Design the top cover of a small teaching robot, 3,000 a year. It also guides a plug-in camera. Datum: floor below the axle's middle, y rearward, z up.

The shell's opening runs 0.12 mm outside x/y 0/−54.8, 6.5/−54.4, 11/−53, 16.5/−48, 20.6/−39.5, 23.3/−28.5, 25/−15, 25.5/−2, 24.8/9, 21.5/16.8, 13/19.8, 0/20.4, mirrored. At x ±4.7 two notches for the cover's nibs, 1.64 wide, run on forward to y −55.62. Its seat reaches 1.3 mm inside the listed outline and lies 1.3 mm below the shared body skin, whose surface you receive.

Towers for 2 mm screws from below end at (±18, −29, 28) and (0, 16.3, 31). The camera board's tongue, 20.6 × 1.6, fills y −20.2 to −18.6 down to z 29. Its plug and pins, 10.2 wide, span y −25.3 to −17.7 and pass through with it. A light guide, 14.6 wide, ends at y −33.3, z 36, and must show outside. A sensor hood lies at z 17 under the nose.

Fingers pushing the camera bend its tongue with up to 131 N·mm.

The cover has to look good and hold the camera upright, so it is one ABS moulding, 1.3 mm thick and painted silver.

The camera enters a well, 27 × 13.4 mm at its floor, whose sides lean 7° and release from the mould. Funnels of 1 mm at 30° lead tongue and plug in; only ahead of the plug does the well's wall leave no more than 0.4 mm. Below them, channels with 0.2 mm of play hold the tongue's edges down to z 29.5. The straight guide starts at z 35.5. Over its 6 mm the 131 N·mm become 22 N at the lower end, which the socket would otherwise feel.

A crescent-shaped trough ends at a window in front of the light guide, and a rib backs the guide's head. With an upright end the mould's halves would rub on each other across the window, wear and flash, so the trough's end leans back by 3°. Its foot lies at y −33.64 and the window's top edge at −33.5, so that the lean takes no room from the guide.

Three 4 mm posts meet the towers. Each is cored to within 1 mm of the skin, with a moat round it, so that no sink mark shows through the paint. Small fins end 0.15 mm above the hood. With 0.9 mm at the tip they would be 1.1 to 1.2 mm thick where they meet the 1.3 mm wall, and the guide's rib 1.1 mm; above 60% of the wall, 0.8 mm, they would leave sink marks that show through the paint. So fins and rib are 0.5 mm at the tip, which keeps their roots under 0.8 mm.

The model, in CadQuery:

```python
"""Top cover."""

import math
import cadquery as cq

AXLE_Z = 15  # also the seam between base and shell
RIM_X = 36.3
RIM_R = 17.2
FLARE_POWER = 8.4  # how fast the flare round the arch dies away
SKIN = [  # control rows of the waterlines: z, nose, tail, half width, fullness in front and behind, taper
    (-3, -46.5, 19, 18.5, 2.5, 4, 0.14),
    (2.5, -58.5, 24, 26, 2.6, 4, 0.14),
    (8, -63.5, 25, 29, 2.8, 4, 0.1),
    (15, -63, 26, 29.8, 2.8, 4, 0.06),
    (22, -58.5, 25, 29, 2.9, 4, 0.04),
    (30, -49, 24.5, 27.8, 3, 4, 0.03),
    (37, -39, 22, 25.7, 3, 3.7, 0),
    (42, -26, 18.5, 19.5, 2.7, 3.4, 0),
    (44.5, -13, 8, 10.5, 2.3, 2.4, 0),
    (44.5, -6, -4, 1, 2, 2, 0),
]
COVER_WALL = 1.3
DRAFT = 0.6
LEDGE = 1.3
COVER_EDGE = [(0, -54.8), (6.5, -54.4), (11, -53), (16.5, -48), (20.6, -39.5), (23.3, -28.5), (25, -15), (25.5, -2), (24.8, 9), (21.5, 16.8), (13, 19.8), (0, 20.4)]
NIB_X, NIB_W, NIB_Y = 4.7, 1.4, -55.5
SLOT_Y, SLOT_W, SLOT_L, SLOT_Z, SLOT_DRAFT = -19.3, 27, 13.4, 37.2, 7  # the expansion well, at its floor
SCOOP_Y, SCOOP_Z, SCOOP_R, LINTEL_Z = -33.5, 33.6, 10, 36.3  # the crescent: a trough that ends at a window
SCOOP_LEAN = 3  # of the trough's end, where the mould's halves shut on each other
WELL_BLEND, SCOOP_BLEND = 0.6, 0.8  # round their rims
PAD_Y, PAD_R, PAD_Z = 1.5, 11, 45  # the round pad on the crown
POSTS, POST_D, POST_SKIN = [((-18, -29), 28), ((18, -29), 28), ((0, 16.3), 31)], 4, 1  # place, and height at which each meets its tower; skin left over it
FIN_X, FIN_Y = 3.3, (-52.4, -46)  # fins over the sensor hood
FIN_W = 0.5  # fins and the guide's rib at the tip: their roots stay within 60% of the wall and leave no sink mark
CHANNEL_Z, COLLAR_Z, CHANNEL_PLAY = 29.5, 34.6, 0.2  # guides of the camera board's tongue
PORT_W, PORT_Y, LEAD_IN, LEAD_ANGLE = 11, (-25.6, -17.4), 1, 30  # opening for the camera's plug, and the funnel round plug and tongue
GUIDE_Y = -31.5
GUIDE_FRONT = SCOOP_Y + 0.15 - GUIDE_Y
HOOD_Z = 16
HOOD_T = 1
CAMERA_Y = -18.6
CAMERA_T = 1.6
TONGUE_W = 20.6
TONGUE_Y = (CAMERA_Y - CAMERA_T - CHANNEL_PLAY, CAMERA_Y + CHANNEL_PLAY)
LARGE_SCREW = 2
PILOT = 0.8
SIDES = (1, -1)


def pin(at, d, root, tip, draft=0):
    """A round boss or core pin along z, d across at its tip."""
    high = abs(tip - root)
    base, way = cq.Vector(*at, root), cq.Vector(0, 0, 1 if tip > root else -1)
    if draft:
        wide = d + 2 * high * math.tan(math.radians(draft))
        return cq.Solid.makeCone(wide / 2, d / 2, high, base, way)
    return cq.Solid.makeCylinder(d / 2, high, base, way)


def rib(x, y, root, tip, draft=DRAFT):
    """A drafted rib along z, between x and y at its tip."""
    grow = abs(tip - root) * math.tan(math.radians(draft))
    long, wide = abs(x[1] - x[0]), abs(y[1] - y[0])
    sections = [
        cq.Workplane("XY", origin=(sum(x) / 2, sum(y) / 2, z)).rect(long + 2 * g, wide + 2 * g).val()
        for z, g in ((root, grow), (tip, 0))
    ]
    return cq.Solid.makeLoft(sections, True)


def both_sides(points):
    """A closed outline from its left half."""
    return [*points, *[(-x, y) for x, y in reversed(points) if x]]


def skin_point(level, turn):
    """A point of the outside: level counts the control rows, turn runs round from the nose."""
    rows = [[2 * a - b for a, b in zip(*SKIN[:2])], *SKIN, SKIN[-1]]
    k, u = int(level), level % 1
    weights = ((1 - u) ** 3, 3 * u**3 - 6 * u * u + 4, -3 * u**3 + 3 * u * u + 3 * u + 1, u**3)
    z, nose, tail, half, front, rear, taper = (sum(w * row[i] for w, row in zip(weights, rows[k:k + 4])) / 6 for i in range(7))
    c, s = math.cos(turn), math.sin(turn)
    full = front if c > 0 else rear
    reach = (abs(c) ** full + abs(s) ** full) ** (-1 / full)
    y = (nose + tail) / 2 - (tail - nose) / 2 * c * reach
    x = half * abs(s) * reach * (1 + taper * (y + 19) / 44)
    flare = 2.5 / (1 + 1.5 * (math.hypot(y, z - AXLE_Z) / RIM_R) ** FLARE_POWER)
    return cq.Vector(math.copysign(x + (RIM_X - x) * flare * ease(x / 22), s), y, z)


def ease(u):
    u = min(max(u, 0), 1)
    return u * u * (3 - 2 * u)


def waterline(level, wall=0, flat=False, count=88):
    """A closed spline, wall inside the skin."""
    points = []
    for k in range(count):
        turn = math.pi + 2 * math.pi * k / count
        along = skin_point(level, turn + 0.01) - skin_point(level, turn - 0.01)
        outward = along.cross(skin_point(level + 0.01, turn) - skin_point(level - 0.01, turn)).normalized()
        points.append(skin_point(level, turn) - outward * wall)
    if flat:
        z = sum(p.z for p in points) / count
        points = [cq.Vector(p.x, p.y, z) for p in points]
    return cq.Wire.assembleEdges([cq.Edge.makeSpline(points, periodic=True, parameters=list(range(count + 1)))])


def skin(wall=0, steps=28):
    """The body as one loft through its waterlines, or the room that lies a wall inside it."""
    return cq.Solid.makeLoft([waterline(0.3 + 8.3 * k / steps, wall, flat=k in (0, steps)) for k in range(steps + 1)])


def cover_plan(grow, z):
    """An upright prism on the cover's outline."""
    curve = cq.Edge.makeSpline([cq.Vector(*p) for p in both_sides(COVER_EDGE)], periodic=True)
    up = cq.Vector(0, 0, 1)
    points = [curve.positionAt(k / 48) + curve.tangentAt(k / 48).cross(up) * grow for k in range(48)]
    return cq.Workplane("XY", origin=(0, 0, z)).spline(points, periodic=True, makeWire=True).extrude(30)


def scoop(wall, end):
    """The trough of the crescent, or its body a wall outside it. Its end leans back about the window's top edge."""
    sections, lean = [], math.tan(math.radians(SCOOP_LEAN))
    for y, wide, rise in ((end, SCOOP_R, 0), (SCOOP_Y - 12, SCOOP_R + 4.5, 0.5)):
        plane = cq.Plane(origin=(0, y - (LINTEL_Z - SCOOP_Z) * lean, SCOOP_Z), xDir=(1, 0, 0), normal=(0, -1, lean))
        sections.append(cq.Workplane(plane).moveTo(0, SCOOP_R + rise).ellipse(wide + wall, SCOOP_R + wall).val())
    return cq.Solid.makeLoft(sections, True)


def well(wall):
    """The expansion well, or its body a wall outside it."""
    sections = []
    for z in (SLOT_Z - wall, 48):
        grow = wall + (z - SLOT_Z) * math.tan(math.radians(SLOT_DRAFT))
        sections.append(
            cq.Workplane("XY", origin=(0, SLOT_Y, z))
            .rect(SLOT_W - 2 * 1.2, SLOT_L - 2 * 1.2)
            .offset2D(1.2 + grow)
            .val()
        )
    return cq.Solid.makeLoft(sections, True)


def cover_outside():
    outside = cq.Workplane(obj=skin()).union(pin((0, PAD_Y), 2 * PAD_R, PAD_Z - 4, PAD_Z, 45))
    for hollow, floor, back, blend in (
        (well(0), SLOT_Z + 2, SLOT_Y + 10, WELL_BLEND),
        (scoop(0, SCOOP_Y), SCOOP_Z + 0.1, SCOOP_Y + 1, SCOOP_BLEND),
    ):
        outside = (
            outside.cut(hollow)
            .edges("%BSPLINE")
            .filter(lambda e: e.BoundingBox().zmin > floor and e.Center().y < back)
            .fillet(blend)
        )
    for wide, (front, back) in ((TONGUE_W + 2 * CHANNEL_PLAY, TONGUE_Y), (PORT_W, PORT_Y)):  # funnels for the camera's tongue and plug
        sections = []
        for z, grow in ((SLOT_Z, LEAD_IN), (SLOT_Z - LEAD_IN / math.tan(math.radians(LEAD_ANGLE)), 0), (COLLAR_Z - 0.5, 0)):
            ahead = max(front - grow, SLOT_Y - SLOT_L / 2)
            sections.append(
                cq.Workplane("XY", origin=(0, (ahead + back + grow) / 2, z))
                .rect(wide + 2 * grow, back + grow - ahead)
                .val()
            )
        outside = outside.cut(cq.Solid.makeLoft(sections, True))
    return outside


def cover_inside():
    root = PAD_Z - 1
    window = (  # opens the crescent's window; its front lies in the trough's leaning end
        cq.Workplane("YZ")
        .polyline([
            (SCOOP_Y, LINTEL_Z),
            (SCOOP_Y - (LINTEL_Z - 30) * math.tan(math.radians(SCOOP_LEAN)), 30),
            (SCOOP_Y + 2, 30),
            (SCOOP_Y + 2, LINTEL_Z),
        ])
        .close()
        .extrude(11, both=True)
    )
    inside = (
        cq.Workplane(obj=skin(COVER_WALL))
        .union(pin((0, PAD_Y), 2 * PAD_R - 1.1, PAD_Z - 5.3, PAD_Z - COVER_WALL, 45))
        .cut(well(COVER_WALL))
        .cut(scoop(COVER_WALL, SCOOP_Y + COVER_WALL))
        .union(window)
    )

    cores = cq.Workplane("XY")  # each post is cored up to the skin, and a moat thins the wall round it, so that it leaves no sink mark
    for at, z in POSTS:
        post = pin(at, POST_D, root + 2, z, 0.55)
        cores = (
            cores.union(pin(at, POST_D + 2.4, z, root + 2))
            .cut(post)
            .union(pin(at, PILOT * LARGE_SCREW - 0.25, z - 1, root + 2, 0.55))
        )
        inside = inside.cut(post)
    inside = inside.union(cores.intersect(cq.Workplane(obj=skin(POST_SKIN))))

    fin_z = HOOD_Z + HOOD_T + 0.15
    for side in SIDES:
        inside = inside.cut(rib((side * (FIN_X - FIN_W / 2), side * (FIN_X + FIN_W / 2)), FIN_Y, 34, fin_z))
    inside = inside.cut(rib((-8.5, 8.5), (FIN_Y[1] - FIN_W / 2, FIN_Y[1] + FIN_W / 2), 34, fin_z))
    inside = inside.cut(rib((-FIN_W / 2, FIN_W / 2), (GUIDE_Y - GUIDE_FRONT + 0.3, PORT_Y[0] - 0.9), root, LINTEL_Z - 5))  # backs the light guide's head
    edge, (front, back), floor = TONGUE_W / 2 + CHANNEL_PLAY, TONGUE_Y, SLOT_Z - 0.5
    inside = inside.cut(rib((-PORT_W / 2 - 1.6, PORT_W / 2 + 1.6), (PORT_Y[0] - 1.4, PORT_Y[1] + 1.6), floor, COLLAR_Z))  # collar round the funnels
    inside = inside.cut(rib((-edge, edge), (front - 1.6, back + 1.6), floor, COLLAR_Z))
    for side in SIDES:  # channels that take a knock on the camera off its socket
        inside = inside.cut(rib((side * (edge - 2.5), side * (edge + 1.6)), (front - 1.6, back + 1.6), floor, CHANNEL_Z))
    return inside.union(rib((-edge, edge), (front, back), CHANNEL_Z - 1, COLLAR_Z))


def cover_room():
    """Within the cover's outline, and below its seat within the shell's opening."""
    nibs = (
        cq.Workplane("XY", origin=(0, 0, AXLE_Z + 5))
        .pushPoints([(NIB_X, NIB_Y + 1), (-NIB_X, NIB_Y + 1)])
        .rect(NIB_W, 2)
        .extrude(30)
    )
    return cover_plan(0, AXLE_Z + 5).union(nibs).union(cover_plan(-LEDGE - 0.1, 5))


result = cover_outside().cut(cover_inside()).intersect(cover_room())
```
